Design the upper half of a 28 g toy quadcopter's guard, 200,000 a year, to keep a 5 N fingertip off the propellers and survive 2 m falls. Measured from the craft's centre and the floor, it closes at z = 23.5 mm on a lower half 80 mm square with 10 mm corners, which has ten counterbores, 2.9 mm across and 0.8 deep, at (±34.8, ±34.8), (0, ±37) and (±37, ±6.7) for 1.4 by 5 mm screws seated at z = 21.7; its windows start about 8 and 24 mm from each wall's middle, and its posts at ±20 carry paired tabs up to z = 24.9 with a pocket between them. Four 31 mm propellers turn at (±21.75, ±21.75), their hubs 4.3 mm deep on the shafts and ending at z = 26.5; a headlight 8.4 mm across sits in the front wall at z = 23.5, and its lug needs backing at x = 37.4, and a circuit board's tail needs holding down at x = -33.5, z = 18.5.

The guard has to be light and give in a crash, so it is one PP injection moulding with 0.85 mm walls. Bars at 45°, 0.8 mm wide, 1.6 mm deep and 5.13 mm apart, let the air in and cross above each rotor. They clear the hubs by 2.8 mm, less than the 4.3 mm on the shaft, so a loose propeller stays captive. The mould parts at z = 30.5, where the bars are widest, and they are drafted both ways from there.

A child's fingertip, 8.6 mm across, sets the bars and the windows. Round 0.8 mm bars 10.25 mm apart would let it through their 9.45 mm openings, and in bending alone 5 N on four of them, 40 mm long, would take 16 mm, where 3.6 mm is free. The deep bars leave openings of 4.33 mm, and four of them bend by 1.2 mm, where 2.8 mm is free. They add about 1.5 g and cut the grid's free area from 85 to 71%, so the lift has to be measured with them.

Outer windows that ended 33 mm from the wall's middle would be 9 mm wide and let the fingertip in. They end at 31 mm and are 7 mm wide; the inner ones are 8.4 mm at most. Its round end reaches 1.8 mm into an outer window and 3.4 mm into an inner one, where the blades turn 3.7 and 6.5 mm in. The lower half's designer is asked to end its outer windows at 31 mm too, instead of 33, so that the 7 mm holds below the seam.

The windows run down to the seam and the wall leans 5°, so the core's steel fills them without side slides. Ten bosses end in 2.6 mm spigots that centre the two halves, and each screw reaches 4 mm into their 1.1 mm pilot holes. At every post a tongue reaches 1.4 mm past the seam between the lower tabs, so each half backs the other. From the closed star over the board, one rib runs down to its tail, and a short wall stands behind the headlight's lug.

The model, in CadQuery:

```python
"""Top cage."""

import math
import cadquery as cq

Z_SILL = 17.7
Z_SEAM = 23.5
Z_SKIRT, Z_LINTEL, Z_GRID, Z_TOP = 24.3, 29.7, 30.5, 31.0
SKIN, DRAFT, LEAST_DRAFT, TOP_BEVEL, INNER_R = 0.8, 0.8, 0.6, 25, 0.4
SIDE, CORNER_R, WALL, EDGE_R = 80.0, 10.0, 0.85, 0.3
UPPER_LEAN = 5.0
TIE_AT = 39.3  # webs, band and hood end inside the wall, here
LINTEL_IN = 37.5
BLEND_R = 1.0
FLARE_R = 2.8
END_WINDOWS, SIDE_WINDOWS = ((8.3, 16.5), (24.0, 31.0)), ((7.3, 15.7), (24.0, 31.0))  # all narrower than a child's fingertip, 8.6
WINDOW_R, WINDOW_DRAFT = 1.5, 2.0
POST_AT, POST_GAP, POST_R = 20.0, 0.5, 0.4
TAB_W, TAB_PITCH, TONGUE_W, TAB_LAP = 1.0, 4.8, 2.0, 1.4
TAB_IN, TAB_OUT, TAB_PLAY = 38.6, 39.32, 0.06  # tabs and tongue lie partly sunk in the other post, 1.3 from the blades' tips
CORNER_BOSS, WALL_BOSS, END_BOSS = 34.8, 37.0, 6.7
UPPER_BOSS_D = 3.2
SPIGOT_D = 2.6
SPIGOT_H = 0.8
PILOT_D = 1.1
PILOT_DEPTH = 2.8
CORE_DEPTH = 6.0
LEAD_IN = 0.3
GRID = 7.25  # bars cross the axes at this pitch, and each rotor lies under a crossing
BAR_W, Z_BAR_LOW, Z_BAR_TOP = 0.8, 29.3, 30.9  # deep enough to hold a 5 N fingertip off the hubs
QUADRANTS = ((1, 1), (1, -1), (-1, -1), (-1, 1))
FLANK_AT, LOBE_AT = 19.3, 20.8
SKIRT_HALF = 3.6
TRAY_FROM = 31.7
HOOD_HALF = 4.2
BEZEL_D = 8.4
BEZEL_PLAY = 0.2
LENS_BACK = 37.4
LUG_T = 1.2
LUG_PLAY = 0.1
KEEPER_T = 1.2
KEEPER_GAP = 6.4
KEEPER_LEAD = 0.6
BOARD_T = 0.8
Z_BOARD_TOP = Z_SILL + BOARD_T
TAIL_RIB_AT, TAIL_RIB_T, TAIL_RIB_SPAN = -33.5, 1.0, (-3.1, 0.6)


def run(height, angle):
    return height * math.tan(math.radians(angle))


def drafted(outline, z_wide, z_narrow, angle=DRAFT):
    """A prism that has the outline at z_wide and narrows toward z_narrow."""
    prism = cq.Workplane("XY").placeSketch(outline).extrude(abs(z_narrow - z_wide), taper=angle)
    if z_narrow < z_wide:
        prism = prism.mirror("XY")
    return prism.translate((0, 0, z_wide))


def tapered(d, z_from, z_to, angle=DRAFT):
    """A round post of diameter d at z_from that narrows toward z_to; a negative angle widens it."""
    radii = (d / 2, d / 2 - run(abs(z_to - z_from), angle))[:: 1 if z_to > z_from else -1]
    cone = cq.Solid.makeCone(*radii, abs(z_to - z_from), cq.Vector(0, 0, min(z_from, z_to)), cq.Vector(0, 0, 1))
    return cq.Workplane(obj=cone)


def oblong(x0, x1, y0, y1):
    return cq.Sketch().push([((x0 + x1) / 2, (y0 + y1) / 2)]).rect(abs(x1 - x0), abs(y1 - y0))


def slab(x0, x1, y0, y1, z0, z1):
    return cq.Workplane("XY", origin=(min(x0, x1), min(y0, y1), z0)).box(abs(x1 - x0), abs(y1 - y0), z1 - z0, centered=False)


def square(half):
    """The cage's plan, with corners about the same four centres at any size."""
    return cq.Sketch().rect(2 * half, 2 * half).vertices().fillet(CORNER_R + half - SIDE / 2)


def star(half, rear, front):
    """The centre's plan: lobes and spine are 2 * half wide."""
    plan = cq.Workplane("XY").moveTo(FLANK_AT, -half)
    for way, end in ((1, front), (-1, rear)):
        f, h, lobe = way * FLANK_AT, way * half, way * LOBE_AT
        plan = (
            plan.lineTo(end, -h)
            .lineTo(end, h)
            .lineTo(f, h)
            .radiusArc((h, f), FLANK_AT - half)
            .lineTo(h, lobe)
            .threePointArc((0, lobe + h), (-h, lobe))
            .lineTo(-h, f)
            .radiusArc((-f, h), FLANK_AT - half)
        )
    return cq.Sketch().face(plan.close().val())


def spot(x, y, turn=0):
    return cq.Location((x, y, 0), (0, 0, 1), turn)


def placed(shape, places):
    return cq.Workplane("XY").newObject([s.moved(place) for place in places for s in shape.vals()])


BOSSES = [
    *[spot(sx * CORNER_BOSS, sy * CORNER_BOSS, math.degrees(math.atan2(sy, sx))) for sx, sy in QUADRANTS],
    *[spot(0, sy * WALL_BOSS, sy * 90) for sy in (1, -1)],
    *[spot(sx * WALL_BOSS, sy * END_BOSS, 90 - sx * 90) for sx, sy in QUADRANTS],
]
BOSS_REACH = [(SIDE / 2 - CORNER_R - CORNER_BOSS) * math.sqrt(2) + CORNER_R - SIDE / 2 + TIE_AT] * 4 + [TIE_AT - WALL_BOSS] * 6
WALLS = ((0, END_WINDOWS), (90, SIDE_WINDOWS), (180, END_WINDOWS), (270, SIDE_WINDOWS))


def cage_body(z_end, lean):
    """The outside of one half of the cage, from the seam to its rounded edge."""
    return drafted(square(SIDE / 2), Z_SEAM, z_end, lean).faces(">Z").edges().fillet(EDGE_R)


def on_boss(corner, d, half):
    """Whether a boss of diameter d meets the rim's inner edge in this corner."""
    x, y, _ = corner.Center().toTuple()
    straight = SIDE / 2 - CORNER_R
    out = math.hypot(max(abs(x) - straight, 0), max(abs(y) - straight, 0))
    centres = [place.toTuple()[0] for place in BOSSES]
    return abs(out - (half - straight)) < 1e-3 and any(abs(math.hypot(x - c[0], y - c[1]) - d / 2) < 1e-3 for c in centres)


def lintel_opening():
    """The opening in the top rim, whose edge blends into the bosses and flares into the band at both ends."""
    cap_d, band, height = UPPER_BOSS_D + 0.4, SKIRT_HALF - 0.3, 2 * Z_TOP
    ends = (
        cq.Workplane("XY")
        .pushPoints([(WALL_BOSS, 0), (-WALL_BOSS, 0)])
        .slot2D(2 * END_BOSS + cap_d, cap_d, 90)
        .extrude(height)
    )
    for way in (1, -1):
        ends = ends.union(slab(way * (WALL_BOSS - cap_d / 2 - FLARE_R - 0.3), way * WALL_BOSS, -band, band, 0, height))
    ends = (
        ends.edges("|Z")
        .filter(lambda e: abs(abs(e.Center().x) - WALL_BOSS + cap_d / 2) + abs(abs(e.Center().y) - band) < 1e-4)
        .fillet(FLARE_R)
    )
    cap = cq.Workplane("XY").circle(cap_d / 2).extrude(height)
    return (
        cq.Workplane("XY")
        .placeSketch(square(LINTEL_IN))
        .extrude(height)
        .cut(placed(cap, BOSSES[:6]))
        .cut(ends)
        .edges("|Z")
        .filter(lambda e: on_boss(e, cap_d, LINTEL_IN))
        .fillet(2 * BLEND_R)
    )


def cage_wall(z_end, z_window, lean, opening):
    """One half of the cage's wall: a ledge, and posts between sixteen windows and round the headlight."""
    z_open, flare = Z_SEAM - 1, run(z_window - Z_SEAM, WINDOW_DRAFT)
    x_in, depth = LINTEL_IN - 2, 6
    wall = cage_body(z_end, lean).cut(drafted(square(SIDE / 2 - WALL), Z_SEAM, z_window, lean)).cut(opening)
    for turn, windows in WALLS:
        half_gap = (windows[1][0] - windows[0][1] + 4) / 2
        z_gap, reach = Z_SEAM + POST_GAP / 2, windows[1][0] - POST_AT + 1
        openings = slab(x_in, x_in + depth, POST_AT - half_gap, POST_AT + half_gap, Z_SEAM - POST_GAP / 2, z_gap)
        for a, b in windows:
            openings = openings.union(
                cq.Workplane("YZ", origin=(x_in, 0, 0))
                .polyline([(a, z_open), (b, z_open), (b - flare, z_window), (a + flare, z_window)])
                .close()
                .extrude(depth)
                .edges("|X and >Z")
                .fillet(WINDOW_R)
            )
        openings = (
            openings.edges("|X")
            .filter(lambda e: abs(e.Center().z - z_gap) < 1e-4 and abs(e.Center().y - POST_AT) < reach)
            .fillet(POST_R)
        )
        for side in (openings, openings.mirror("XZ")):
            wall = wall.cut(side.rotate((0, 0, 0), (0, 0, 1), turn))
    return wall


def lens_seat():
    return (
        cq.Workplane("YZ", origin=(LENS_BACK + LUG_T - LUG_PLAY, 0, Z_SEAM))
        .circle((BEZEL_D + BEZEL_PLAY) / 2)
        .extrude(4)
    )


def keeper(z_root):
    """The top cage's wall behind the lens's upper lug, with a lead-in; it takes a knock on the dome."""
    face, half = LENS_BACK - LUG_PLAY, HOOD_HALF - WALL / 2
    wall = drafted(oblong(face - KEEPER_T, face, -half, half), z_root, Z_SEAM + KEEPER_GAP / 2)
    return wall.faces("<Z").edges(">X").chamfer(KEEPER_LEAD)


def pilot(depth):
    """A tapping screw's hole, up from z = 0: straight where the thread bites first, then drafted."""
    return cq.Workplane("XY").circle(PILOT_D / 2).extrude(PILOT_DEPTH).union(tapered(PILOT_D, PILOT_DEPTH, depth, DRAFT))


def boss_with_web(d, reach, z_wide, z_narrow):
    """A boss, tied into the wall that lies `reach` from its axis."""
    web = drafted(oblong(0, reach - 0.02, -0.3 * d, 0.3 * d), z_wide, z_narrow)
    return tapered(d, z_wide, z_narrow).union(web)


def at_posts(shape):
    """Features drawn about y = 0 on the front wall, at each of the eight narrow posts."""
    return placed(shape, [spot(0, 0, turn) * spot(0, y) for turn, _ in WALLS for y in (POST_AT, -POST_AT)])


def lap(width, way, z_root, root_in):
    """A rib inside one half of a post. Its tip passes the seam, upward (way 1) or downward, and backs the other half."""
    z_tip = Z_SEAM + way * TAB_LAP
    outline = [(root_in, z_root), (TAB_OUT, z_root), (TAB_OUT, z_tip - way * 2 * LEAD_IN), (TAB_OUT - LEAD_IN, z_tip), (TAB_IN, z_tip), (TAB_IN, Z_SEAM - way * POST_GAP)]
    grow = run(abs(z_tip - z_root), LEAST_DRAFT)
    return (
        cq.Workplane("XZ")
        .polyline(outline)
        .close()
        .extrude(width, both=True)
        .intersect(drafted(oblong(0, SIDE, -width / 2 - grow, width / 2 + grow), z_root, z_tip, LEAST_DRAFT))
    )


def lap_pocket(width, way):
    """The room for that tip in the other half."""
    z0, z1 = sorted((Z_SEAM, Z_SEAM + way * (TAB_LAP + LEAD_IN / 2)))
    return slab(TAB_IN, TAB_OUT + TAB_PLAY, -width / 2 - LEAD_IN / 2, width / 2 + LEAD_IN / 2, z0, z1)


def both_tabs(shape):
    return placed(shape, [spot(0, way * TAB_PITCH / 2) for way in (1, -1)])


def grid():
    """Deep bars at 45 degrees, widest where the mould parts and trimmed inside the top rim."""
    half = [(BAR_W / 2 - run(abs(z - Z_GRID), DRAFT), z) for z in (Z_BAR_LOW, Z_GRID, Z_BAR_TOP)]
    bar = (
        cq.Workplane("YZ", origin=(-SIDE, 0, 0))
        .polyline([*half, *[(-y, z) for y, z in half[::-1]]])
        .close()
        .extrude(2 * SIDE)
    )
    row = placed(bar, [spot(0, n * GRID / math.sqrt(2)) for n in range(-8, 9)])
    bars = cq.Workplane(obj=cq.Compound.makeCompound(row.vals()))
    trim = cq.Workplane("XY").placeSketch(square(LINTEL_IN + WALL / 2)).extrude(2 * Z_TOP)
    return (
        bars.rotate((0, 0, 0), (0, 0, 1), 45)
        .union(bars.rotate((0, 0, 0), (0, 0, 1), -45))
        .intersect(trim)
    )


def make_top_cage():
    z_roof, z_tip = Z_TOP - SKIN, Z_SEAM - SPIGOT_H
    band, hood = star(SKIRT_HALF, -TIE_AT, TRAY_FROM + 2), oblong(TRAY_FROM + 0.3, TIE_AT, -HOOD_HALF, HOOD_HALF)

    centre = drafted(band, Z_GRID, Z_SKIRT).union(drafted(hood, Z_GRID, Z_SEAM))
    for plan in (band, hood):
        bevelled = drafted(plan, Z_GRID, Z_TOP, TOP_BEVEL)
        centre = centre.union(bevelled.intersect(slab(-LINTEL_IN - 0.5, LINTEL_IN + 0.5, -SIDE, SIDE, 0, Z_TOP)))
    centre = centre.union(grid())
    for plan in (star(SKIRT_HALF - SKIN, -SIDE / 2, TRAY_FROM + 3), oblong(TRAY_FROM + 0.3 + WALL, SIDE, WALL - HOOD_HALF, HOOD_HALF - WALL)):
        centre = centre.cut(drafted(plan, Z_SEAM, z_roof).faces(">Z").edges().fillet(INNER_R))

    cage = (
        cage_wall(Z_TOP, Z_LINTEL, UPPER_LEAN, lintel_opening())
        .cut(at_posts(both_tabs(lap_pocket(TAB_W, 1))))
        .union(at_posts(lap(TONGUE_W, -1, Z_LINTEL, TAB_IN - 0.2)))
        .union(centre)
    )
    root_d = UPPER_BOSS_D + 2 * run(Z_GRID - Z_SEAM, DRAFT)
    for place, reach in zip(BOSSES, BOSS_REACH):
        cage = cage.union(placed(boss_with_web(root_d, reach, z_roof, Z_SEAM), [place]))
    spigot = tapered(SPIGOT_D, Z_SEAM, z_tip, 2 * DRAFT).faces("<Z").edges().chamfer(LEAD_IN / 1.5)
    tail_rib = oblong(TAIL_RIB_AT - TAIL_RIB_T / 2, TAIL_RIB_AT + TAIL_RIB_T / 2, *TAIL_RIB_SPAN)
    return (
        cage.union(placed(spigot, BOSSES))
        .cut(placed(pilot(CORE_DEPTH).translate((0, 0, z_tip)), BOSSES))
        .union(keeper(z_roof))
        .cut(lens_seat())
        .union(drafted(tail_rib, z_roof, Z_BOARD_TOP, LEAST_DRAFT))
    )


result = make_top_cage()
```
